This part closes the rear of one slag hopper in a laser cutting machine, the one that stands over the laser source. Air is sucked down through the hopper, and hot slag falls in it.

Measure x from the machine's centre line and h up from the underside of the hopper's floor. The hopper is a trough of 1.5 mm sheet. Its floor runs from x = 170 to 490. The inner wall rises at 75 degrees to h = 145 at x = 131, the outer wall at 46 degrees to h = 318.5 at x = 798. Above h = 145 your part must also reach x = 0, where the left hopper's end meets it.

A cross tube's upright face lies directly behind, from h = 230 to 330. Inside, a sloping chute meets your part at h = 142; below that nothing needs sealing. The source's top is at h = -1, and it needs 30 mm free above it to slide in. The trough will be cut away to match your lower edge. 80 a year.

A flat plate does it: DC01 sheet, laser-cut, 1.5 mm thick like the trough, so the corner welds join equal sheets.

The outline follows the trough's two walls. Above h = 145 it runs on to the centre line, 798 mm wide in all, and closes the suction space against its neighbour. The top edge at h = 318.5 laps the cross tube by 88 mm, which gives a good weld.

A full-depth plate would stand 1 mm above the source. I cut the bottom off straight at h = 38, which leaves 39 mm of headroom where 30 is asked. The cut opens no leak, because the chute closes the hopper at h = 142. I do not cut higher: the 104 mm left below the chute still ties the two sloping walls together.

The part in OpenSCAD (millimetres):

```openscad
// Source hopper end. Lies flat: x = 0 is the hopper's middle, 330 to the right of the machine's centre line, and y is the height h above the underside of the hopper's floor.

$fn = 96;

TILE = 800;
HOPPER_X = 330;
HOPPER_FLOOR = 320;
HOPPER_H = 318.5;
HOPPER_T = 1.5;
HOPPER_SLOPES = [75, 46];
LID_SEAT_H = 145;
SOURCE_NOTCH = [2370, 38];  // the cut over the source: where the trough's begins along the machine (not used here), and its height
eps = 0.01;

HOPPER_RIMS = [
    HOPPER_FLOOR / 2 + LID_SEAT_H / tan(HOPPER_SLOPES[0]),
    HOPPER_FLOOR / 2 + HOPPER_H / tan(HOPPER_SLOPES[1])
];
HOPPER_LINE = [
    [-HOPPER_RIMS[0], LID_SEAT_H],
    [-HOPPER_FLOOR / 2, 0],
    [HOPPER_FLOOR / 2, 0],
    [HOPPER_RIMS[1], HOPPER_H]
];

// Reaches the machine's middle, where it meets its twin and closes the zone.
module hopper_end() {
    linear_extrude(HOPPER_T, center = true)
        polygon(concat(HOPPER_LINE, [[-HOPPER_X, HOPPER_H], [-HOPPER_X, LID_SEAT_H]]));
}

difference() {
    hopper_end();
    translate([-TILE / 2, -eps, -HOPPER_T / 2 - eps])
        cube([TILE, SOURCE_NOTCH[1] + eps, HOPPER_T + 2 * eps]);
}
```
